A pilot steers this quadcopter by its nose camera, so the camera must not nod. This part stands upright across the body and carries the camera's bracket. x is from the centre plane and z from the floor, in mm.

- Side plates: inner faces at x ±17.5, 1.5 thick, each with an upright slot 1.7 wide for a tab 7 long at z 41.5.
- Behind: a bar 5 square, its axis at z 52.9, tapped M2 at x ±8.5. One screw in each end fixes it to the side plates, so by itself it could turn.
- In front: the bracket, on two M2 screws with nuts at x ±7.5, z 42.5.
- The camera's top rear edge swings to about 2.5 in front of the plate. Its lead crosses above, at about z 64.
- Camera and bracket: 1.2 N in a 10 g landing, up to 16 in front of the plate.
- 2,000 a year.

The bar can turn about its end screws, so something else must stop the nodding. A tab on each side, 11.4 mm below the bar's axis, does that. The load acts 16 + 1.5 + 2.5 = 20 mm ahead of that axis, so the moment is 1.2 × 20 = 24 N mm, about 2.1 N at the tabs. Their slots have 0.2 mm of play, at most 1° over that distance, and the tightened end screws hold the plate within it.

I rout the plate from 1.5 mm glass-cloth phenolic laminate. It is 35 mm wide and runs from z 33.5 to 56.5, which takes in both rows of screws. Reliefs of 1.1 mm radius beside the tabs clear the inner corners.

The two screws into the bar are countersunk, 3.8 mm across. The sink is 0.8 mm deep and leaves 0.7 mm of plate. Flush heads keep the whole gap free for the camera. The bracket's holes are plain, 2.2 mm.

The model, in CadQuery:

```python
"""Camera plate. Drawn flat: its y is the height."""

import cadquery as cq

M2_CLEAR = 2.2
PLATE_T = 1.5
BAR_SCREW_X = 8.5
BAY = 17.5  # half the room between the side plates
SIDE_X = BAY + PLATE_T
NOSE_UPPER = (-75.3, 52.9)
RELIEF_R = 1.1
SINK_D = 3.8  # DIN 965 M2
CAMERA_PLATE_FROM = 33.5
CAMERA_PLATE_TO = 56.5
CAMERA_TAB_Z = 41.5
CAMERA_TAB = 7
CAMERA_AT = (0, -91, 42.5)
BRACKET_SCREW_X = 7.5


def both(*points):
    """Each point and its twin on the other side."""
    return [(side * p[0], *p[1:]) for p in points for side in (1, -1)]


def tabbed(start, end, tab_at, tab):
    """A plate that spans the bay, with a tab for both side plates and a cutter relief beside each."""
    low, high = tab_at - tab / 2, tab_at + tab / 2
    return (
        cq.Workplane("XY")
        .moveTo(0, start)
        .lineTo(BAY, start)
        .lineTo(BAY, low - 2 * RELIEF_R)
        .threePointArc((BAY - RELIEF_R, low - RELIEF_R), (BAY, low))
        .lineTo(SIDE_X, low)
        .lineTo(SIDE_X, high)
        .lineTo(BAY, high)
        .threePointArc((BAY - RELIEF_R, high + RELIEF_R), (BAY, high + 2 * RELIEF_R))
        .lineTo(BAY, end)
        .lineTo(0, end)
        .close()
        .extrude(PLATE_T)
        .mirror("YZ", union=True)
    )


CAMERA_SINKS = both((BAR_SCREW_X, NOSE_UPPER[1]))

result = (
    tabbed(CAMERA_PLATE_FROM, CAMERA_PLATE_TO, CAMERA_TAB_Z, CAMERA_TAB)
    .faces(">Z")
    .workplane(origin=(0, 0, PLATE_T))
    .pushPoints(both((BRACKET_SCREW_X, CAMERA_AT[2])))
    .hole(M2_CLEAR)
    .faces(">Z")
    .workplane(origin=(0, 0, PLATE_T))
    .pushPoints(CAMERA_SINKS)
    .cskHole(M2_CLEAR, SINK_D, 90)
)
```
